Design the seat that carries a drone's lift motor on the end of its arm; 240 a year, in the open. Zero is where the vertical rotor axis crosses the arm's axis, x outward. The arm is a 63.5 x 1.5 tube that ends at x 30, with a 6.1 hole in its top at x -40. The motor's three leads, 9 mm thick, come out of its open end and must stay free. The motor's foot rests at height 58. It has a 56 mm pilot, 10 long, and four M6 threads at x ±26, y ±45, reached from below. Its hollow shaft and a nut 35 across the corners reach down to height 38, turn freely, and let rainwater through. Thrust is up to 650 N and torque up to 60 N m. The rotor must stand upright and stay so. A cover closes the underside and is held by two M4 screws from the outer end, at x 34, y ±21, height 42. The mount must come off the tube again.

The mount has to come off, so it clamps instead of being bonded. A ring with a 63.6 bore and a 3.2 wall is slit underneath, and two M5 screws draw it together. The tube ends on a shoulder, which fixes its reach. Friction alone could let the rotor tilt, so a 6 mm dowel goes down through a rib into the hole in the tube.

Above the ring stands a neck 62 wide, under a 5 mm flange of 68 x 104. The neck is narrow enough to leave the four motor screws free from below. A 56.05 bore takes the pilot. Below it a 52 mm room gives the shaft nut space, with its floor at height 35, 3 below the shaft and 3.2 above the tube's bore. Water that comes down the shaft leaves this room through a 5 mm drain in each side.

I mill it from 6061-T6 block in five set-ups and saw the slit last, so the bore is cut while the ring is still stiff.

The part in FreeCAD (millimetres):

```python
"""Motor mount."""

import math
import FreeCAD as App
import Part
from FreeCAD import Vector

CLAMP_SEAT = 63.6
CLEAR = {3: 3.4, 4: 4.5, 5: 5.5, 6: 6.6, 8: 9}
PITCH = {3: 0.5, 4: 0.7, 5: 0.8, 6: 1, 8: 1.25, 10: 1, 20: 1.5}
CORE = {3: 2.5, 4: 3.3, 5: 4.2, 6: 5, 8: 6.8, 10: 9}
DOWEL_D = 6
CABLE_BORE = 59
TUBE_END = 30
MOUNT_FROM, MOUNT_TO, MOUNT_TOP, MOUNT_FLANGE = -46, 34, 58, 5
MOUNT_R, MOUNT_KEEL, MOUNT_SLIT, MOUNT_NECK, MOUNT_LUG = 35, 44, 4.5, 31, 12
MOUNT_DOWEL, MOUNT_RIB, NUT_FLOOR = (-40, 0, 42), 6, 35   # a dowel through the rib sets the rotor upright
MOUNT_CLAMP_X, MOUNT_CLAMP_Z, MOUNT_CLAMP_SEAT, NUT_ROOM = (-32, 16), -37.5, 9, 52
NUT_DRAIN_Z, NUT_DRAIN_L = NUT_FLOOR + 2, 7   # rain that comes down the hollow shaft leaves the nut's room under the cap
MOTOR_SCREWS = [(x, y) for x in (-26, 26) for y in (-45, 45)]
CAP_SCREWS = [(MOUNT_TO, y, 42) for y in (-21, 21)]
PILOT_D = 56
PILOT_L = 10
DRAIN_D = 5
X, Y, Z = Vector(1, 0, 0), Vector(0, 1, 0), Vector(0, 0, 1)


def level(spots, z):
    return [(x, y, z) for x, y in spots]


def drill(shape, spots, way, d, depth):
    """Holes that open toward way at spots."""
    for p in spots:
        shape = shape.cut(Part.makeCylinder(d / 2, depth, Vector(*p), way * -1))
    return shape


def tap(shape, spots, way, size, depth):
    """Blind threads, with the core drilled three pitches deeper."""
    shape = drill(shape, spots, way, size, depth)
    return drill(shape, spots, way, CORE[size], depth + 3 * PITCH[size])


def block(x0, x1, y0, y1, z0, z1):
    return Part.makeBox(x1 - x0, y1 - y0, z1 - z0, Vector(x0, y0, z0))


def lead_in(shape, spot, way, d, size=0.5):
    return shape.cut(Part.makeCone(d / 2 + size, d / 2, size, Vector(*spot), way * -1))


def neck_fillet(half, side, r=7.5):
    """Start, middle and end of the fillet from an upright flank at half to the ring, above (1) or below (-1)."""
    reach = MOUNT_R + r
    u = half + r
    v = side * math.sqrt(reach ** 2 - u ** 2)
    du, dv = -1 - u / reach, -v / reach
    n = math.hypot(du, dv)
    return (half, v), (u + r * du / n, v + r * dv / n), (u * MOUNT_R / reach, v * MOUNT_R / reach)


def mount_section(x, half, top):
    """The ring round the tube with its lugs, and what stands on it: half wide, up to top."""
    low, low_mid, low_ring = neck_fillet(MOUNT_LUG, -1)
    high, high_mid, high_ring = neck_fillet(half, 1)
    r = 1
    c = r * (1 - math.sqrt(0.5))
    foot = (MOUNT_LUG - r, -MOUNT_KEEL)
    heel = (MOUNT_LUG, -MOUNT_KEEL + r)
    right = [
        (foot, (MOUNT_LUG - c, -MOUNT_KEEL + c), heel),
        (heel, low),
        (low, low_mid, low_ring),
        (low_ring, (MOUNT_R, 0), high_ring),
        (high_ring, high_mid, high),
        (high, (half, top)),
    ]
    edges = [
        Part.makeLine(Vector(x, -foot[0], foot[1]), Vector(x, foot[0], foot[1])),
        Part.makeLine(Vector(x, -half, top), Vector(x, half, top)),
    ]
    for side in (1, -1):
        for points in right:
            p = [Vector(x, side * u, v) for u, v in points]
            edges.append(Part.Arc(*p).toShape() if len(p) == 3 else Part.makeLine(*p))
    return Part.Face(Part.Wire(Part.sortEdges(edges)[0]))


rib = mount_section(MOUNT_FROM, MOUNT_RIB, MOUNT_DOWEL[2]).extrude(X * (-MOUNT_TO - MOUNT_FROM))
neck = mount_section(-MOUNT_TO, MOUNT_NECK, MOUNT_TOP).extrude(X * (2 * MOUNT_TO))
flange = block(-MOUNT_TO, MOUNT_TO, -52, 52, MOUNT_TOP - MOUNT_FLANGE, MOUNT_TOP)
flange = flange.makeFillet(7, [e for e in flange.Edges if e.BoundBox.ZLength > 1])
mount = rib.fuse(neck).fuse(flange).removeSplitter()

mount = drill(mount, [(MOUNT_FROM, 0, 0)], X * -1, CLAMP_SEAT, TUBE_END - MOUNT_FROM)
mount = drill(mount, [(MOUNT_TO, 0, 0)], X, CABLE_BORE, 10)  # the tube ends on this shoulder
mount = lead_in(mount, (MOUNT_FROM, 0, 0), X * -1, CLAMP_SEAT)
mount = drill(mount, [(0, 0, MOUNT_TOP)], Z, PILOT_D + 0.05, PILOT_L + 2)
mount = lead_in(mount, (0, 0, MOUNT_TOP), Z, PILOT_D + 0.05)
mount = drill(mount, [(0, 0, MOUNT_TOP)], Z, NUT_ROOM, MOUNT_TOP - NUT_FLOOR)
for way in (Y, Y * -1):
    mount = drill(mount, [(0, way.y * MOUNT_NECK, NUT_DRAIN_Z)], way, DRAIN_D, NUT_DRAIN_L)
mount = drill(mount, [MOUNT_DOWEL], Z, DOWEL_D - 0.02, 14)
mount = drill(mount, level(MOTOR_SCREWS, MOUNT_TOP), Z, CLEAR[6], MOUNT_FLANGE)
mount = mount.cut(block(MOUNT_FROM, MOUNT_TO, -MOUNT_SLIT / 2, MOUNT_SLIT / 2, -MOUNT_KEEL, -20))
mount = drill(mount, [(x, -MOUNT_R, MOUNT_CLAMP_Z) for x in MOUNT_CLAMP_X], Y * -1, 9.5, MOUNT_R - MOUNT_CLAMP_SEAT)
mount = drill(mount, [(x, -MOUNT_R, MOUNT_CLAMP_Z) for x in MOUNT_CLAMP_X], Y * -1, CLEAR[5], MOUNT_R)
mount = drill(mount, [(x, MOUNT_R, MOUNT_CLAMP_Z) for x in MOUNT_CLAMP_X], Y, 5, MOUNT_R)
mount = tap(mount, CAP_SCREWS, X, 4, 9)

result = mount.removeSplitter()
Part.show(result)
```
